A robot's head turns on a collar above its torso. This part hangs under the collar, carries the servo and ties the head to the torso. Datum: the neck's axis, x forward; z = 0 at the lower ends of the collar's posts.

- Collar posts, 5.5 mm across with 2.1 mm pilots: (24, ±27) and (−17, ±31).
- Servo: 0.18 N m; case 22.8 × 12.2 mm, ears 2.5 mm thick, screw holes at y 8.6 and −19.2. Its output must stand at x = −30.1, y = 0 and end at z = −8.7. The gears tolerate only some 0.3 mm of error inward.
- Gear teeth turn between z −11.3 and −5.7.
- Torso: clamps 2.4 mm lugs about x = 14, with 2.6 mm screws along x at y ±43, z −9 and −24. About 98 mm is free across.
- Head cables pass down the axis; sensor leads pass near x = 37.
- Pull on the head: 30 N sideways at z = 85.
- The gears must be timed at assembly, by pins from below into their 2 mm holes: the neck gear's at (−11.3, 0), the pinion's at (−37.5, 0).
- 1,000 a year.

Gear spacing comes first. Two sockets, 1.5 mm deep, fit the collar's rear posts with 0.05 mm a side, and the servo's opening grips its case as closely fore and aft. The distance from the collar's bore to the servo thus depends on only two mouldings, the collar and this frame. The servo hangs under a 2 mm plate, with its ears against it and its output pointing up into the gears.

The 30 N pull acts about 101 mm above the middle of the lugs: 3.0 N m, or 35 N up and down over their 86 mm spacing if the collar's seat gave no help. Each side has an upper and a lower lug, and webs 1.5 mm thick tie the upper one to both posts.

The lugs' holes are 3.4 mm for 2.6 mm screws, so the collar's own seat decides where the head stands. They lie across the mould's opening and are drilled in a jig.

A 17 mm hole passes the head's cables and a slot the sensor leads. Openings 2 mm wide admit 1.9 mm pins that hold the gears while they are timed. The frame is injection-moulded ABS.

CAD program (CadQuery, mm):

```python
"""Drive frame. The brief's z = 0 lies at z = 215 here."""

import math
import cadquery as cq

WALL = 2
SCREW = 2.6
BOSS_D = 5.5
WELL_D = 5.6
TORSO_SCREWS, TORSO_MEET = [(s * y, z) for y, z in ((43, 206), (54, 160), (46, 134)) for s in (1, -1)], 14  # y, z; x where the bosses meet
HEAD_SCREWS = [(y, 191) for y, _ in TORSO_SCREWS[:2]]  # they hold the head's unit to the front half, with or without the back
MODULE = 1
GEAR_TEETH = 36
PINION_TEETH = 24
SPREAD = 0.1
SNUG = 0.05
SPIGOT_H = 1.5
SETTING_D = 2
GEAR_SETTING_R = 11.3
PINION_SETTING_R = 7.4
FRAME_Z, FRAME_R, FRAME_POST_TOP, FRAME_POSTS, LUG_T, LUG_HOLE = 195, 44, 215, [(x, s * y) for x, y in ((24, 27), (-17, 31)) for s in (1, -1)], 2.4, 3.4
SERVO_X = -MODULE * (GEAR_TEETH + PINION_TEETH) / 2 - SPREAD
SERVO_HOLES = (8.6, -19.2)
SERVO_CASE = (22.8, 12.2)
PLAY = 0.3
DRAFT = 0.75
SMALL_PILOT = 1.6
X = cq.Vector(1, 0, 0)
Z = cq.Vector(0, 0, 1)
SIDES = (1, -1)


def tan(degrees):
    return math.tan(math.radians(degrees))


def rod(at, way, d, length):
    return cq.Solid.makeCylinder(d / 2, length, cq.Vector(at), way)


def boss(at, way, d, length, draft=DRAFT):
    """A round post that is d across at its start and widens by its draft."""
    return cq.Solid.makeCone(d / 2, d / 2 + length * tan(draft), length, cq.Vector(at), way)


def rib(at, way, across, size, length, draft=DRAFT):
    """A block of that size at its start, which widens by its draft; size[0] lies along `across`."""
    grow = length * tan(draft)
    return (
        cq.Workplane(cq.Plane(at, across, way))
        .rect(*size)
        .workplane(offset=length)
        .rect(size[0] + 2 * grow, size[1] + 2 * grow)
        .loft(ruled=True)
    )


def web(start, end, foot, top):
    """An upright stiffening rib between two places (x, y)."""
    start, end = cq.Vector(*start, top), cq.Vector(*end, top)
    return rib((start + end) * 0.5, -Z, end - start, ((end - start).Length, 1.5), top - foot)


def frame_well(x, y, grow=0):
    return boss((x, y, FRAME_POST_TOP - WALL + grow * 1.25), -Z, WELL_D + 2 * grow, FRAME_POST_TOP - FRAME_Z - (1 if grow > 1 else -1))


drilled = True

(lug_y, lug_z), (_, low_z), lug_end = TORSO_SCREWS[0], HEAD_SCREWS[0], 4.3
servo_y = sum(SERVO_HOLES) / 2

bar = (
    cq.Workplane("XY", origin=(TORSO_MEET + LUG_T / 2 + PLAY - 8 / 2, 0, FRAME_Z))
    .rect(8, 2 * lug_y + 11)
    .extrude(WALL)
    .edges("|Z")
    .fillet(0.3)
)
frame = (
    cq.Workplane("XY", origin=(0, 0, FRAME_Z))
    .circle(FRAME_R)
    .extrude(WALL)
    .union(bar)
    # the cables' way
    .pushPoints([(0, 0)])
    .circle(8.5)
    .cutBlind(WALL)
    # its flanks set the servo's distance from the neck
    .pushPoints([(SERVO_X, servo_y)])
    .rect(SERVO_CASE[1] + 2 * SNUG, SERVO_CASE[0] + 0.5)
    .cutBlind(WALL)
    # the setting pins pass here
    .pushPoints([(-GEAR_SETTING_R, 0)])
    .circle(SETTING_D / 2)
    .cutBlind(WALL)
    .pushPoints([(SERVO_X - PINION_SETTING_R / 2, 0)])
    .slot2D(PINION_SETTING_R + SETTING_D, SETTING_D)
    .cutBlind(WALL)
    # for the collar sensors' leads
    .pushPoints([(37, 0)])
    .slot2D(20, 7, 90)
    .cutBlind(WALL)
)
frame = frame.cut(rib((SERVO_X, servo_y, FRAME_Z), Z, X, (SERVO_CASE[1] + 1, SERVO_CASE[0] - 1), 0.6, -45))  # lead-in

for x, y in FRAME_POSTS[:2]:
    frame = frame.union(frame_well(x, y, 1.6))
for x, y in FRAME_POSTS[2:]:  # sockets locate the frame on the two posts beside the servo
    frame = (
        frame.union(boss((x, y, FRAME_POST_TOP + SPIGOT_H), -Z, WELL_D + 3.2, FRAME_POST_TOP + SPIGOT_H - FRAME_Z - 1))
        .cut(boss((x, y, FRAME_POST_TOP), Z, BOSS_D + 2 * SNUG, SPIGOT_H))
        .cut(boss((x, y, FRAME_POST_TOP + SPIGOT_H), -Z, BOSS_D + 1, 0.5, -45))
    )

for side in SIDES:
    # the back's upper screws pass these
    frame = frame.union(rib((TORSO_MEET, side * lug_y, lug_z + lug_end), -Z, X, (LUG_T - 0.08, 10), lug_z + lug_end - FRAME_Z - 1, 0.5))
    # and the unit's own screws these
    frame = frame.union(rib((TORSO_MEET, side * lug_y, low_z - lug_end), Z, X, (LUG_T - 0.08, 10), FRAME_Z + 1 - low_z + lug_end, 0.5))
for side, front, rear in zip(SIDES, FRAME_POSTS[:2], FRAME_POSTS[2:]):  # webs tie each upper lug to both posts of its side
    frame = frame.union(web((TORSO_MEET, side * (lug_y - 4.6)), front, FRAME_Z + 1, lug_z + 3.8))
    frame = frame.union(web((TORSO_MEET + 1.5, side * (lug_y - 6.2)), rear, FRAME_Z + 1, lug_z + 3.3))
for y in SERVO_HOLES:
    frame = frame.union(boss((SERVO_X, y, FRAME_Z + 6.5), -Z, 4.1, 6))

for x, y in FRAME_POSTS:
    frame = frame.cut(frame_well(x, y)).cut(rod((x, y, FRAME_Z), Z, SCREW + 0.3, 25))
for y in SERVO_HOLES:
    frame = frame.cut(rod((SERVO_X, y, FRAME_Z), Z, SMALL_PILOT, 7))
if drilled:
    for y, z in TORSO_SCREWS[:2] + HEAD_SCREWS:  # wide, so that the collar's spigot and seat place the unit
        frame = frame.cut(rod((TORSO_MEET - 3, y, z), X, LUG_HOLE, 6))

result = frame
```
